Where an excavator's coupler grips a crusher, each pin sits in a tubular boss on either side of the coupler. This part holds two of those bosses close to the coupler, so that the pins bend little.

- Datum: the rear face of the adapter's deck, at the height of the tool's axis. The deck reaches 205 mm down and 258 mm up. A welded box carries it from the front; the outer faces of the box's top and bottom walls are 195 mm from the axis.
- Bosses: 65 mm outside, centred 100 mm behind the deck, 115 mm above and below the axis.
- Across the tool, the bosses begin 85 mm from the centre line, beside the coupler. An outer plate starts at 152 mm. This part stands between.
- Deck and bosses are welded to it.
- Load: up to 8.5 kN on each boss, along the tool, pushing on one and pulling on the other; also knocks.
- Keep it light: the tool is over its mass limit.
- 300 a year.

A flat plate on edge carries this load straight into the deck, so I cut it by laser from 12 mm S355. At least 19 mm of metal surrounds each hole. The pull of 8.5 kN over 2 × 19 × 12 mm is only 19 MPa; the thickness is for sideways knocks and for welding to thick bosses.

The holes are 65.4 mm, 0.2 mm clear all round, so the bosses can be lined up on a mandrel before welding.

The foot is 390 mm long, which spreads the load along the deck and brings the foot's ends over the box's top and bottom walls. Behind it the plate rises to 152 mm only round the two bosses. Between them, where nothing is carried, it drops to 60 mm to save mass. The inner corners there are rounded by 25 mm and the outer ones by 45 and 50 mm.

The part in build123d (millimetres):

```python
"""Adapter lug."""

from build123d import *

BOX_TOP = 195
ARM_PINS = ((100, 115), (100, -115))
ARM_BOSS = (65, 113)
LUG_T = 12
LUG_OUTLINE = [(0, BOX_TOP), (152, 160, 50), (152, 70, 45), (60, 40, 25)]


def rounded(corners):
    """A face through corners (x, y) or (x, y, radius)."""
    with BuildSketch() as face:
        Polygon(*[corner[:2] for corner in corners], align=None)
        for x, y, *radius in corners:
            if radius:
                fillet(face.vertices().sort_by_distance((x, y, 0))[0], radius[0])
    return face.sketch


with BuildPart() as lug:
    extrude(rounded([*[(x, -y, *r) for x, y, *r in LUG_OUTLINE], *reversed(LUG_OUTLINE)]), amount=LUG_T)
    with Locations(ARM_PINS):
        Hole(ARM_BOSS[0] / 2 + 0.2)

result = lug.part
```
